A lithium polymer cell has to be fixed to the underside of a circuit board, and this part does it. Datum: the cell's centre.

The cell is 42 x 30 x 5 mm and weighs 12 g. Its four long edges are rounded to 1.5 mm. The board above it is bare and flat there, apart from a 5 mm square opening whose near edge lies 18.5 mm along the cell's length from the datum. Between the board and the case's back wall there are 6.8 mm in all, and the cell must not touch that wall.

The tester is carried about and turned over, so the cell must neither shift nor rattle. It is fitted by hand, without heat or liquid glue. One goes into each tester, 10,000 a year, for indoor use.

Foam tape with adhesive on both faces needs no heat or curing, and it evens out small differences between the soft cell and the stiff board.

Of the 6.8 mm available the cell takes 5 mm. A 1 mm pad leaves 0.8 mm between cell and wall.

The pad is 34 x 24 mm. Across the cell that stays 1.5 mm inside the flat left between the rounded edges, so the whole width sticks. Lengthwise it ends 1.5 mm short of the board's opening, where adhesive would lie exposed. The remaining 810 mm² or so carry a weight of only 0.12 N.

It is cut on a steel-rule die, with corners rounded to 2 mm.

The part in FreeCAD (millimetres):

```python
"""Cell pad. The origin is 2.5 mm above the cell's centre, on the face that sticks to the cell; X runs along the cell, Z towards the board."""

import FreeCAD as App
import Part
from FreeCAD import Vector

PAD = (34, 24, 1)
PAD_R = 2

pad = Part.makeBox(*PAD, Vector(-PAD[0] / 2, -PAD[1] / 2, 0))
upright = [
    e for e in pad.Edges
    if abs(e.Vertexes[0].Z - e.Vertexes[1].Z) > PAD[2] / 2
]
result = pad.makeFillet(PAD_R, upright)

Part.show(result)
```
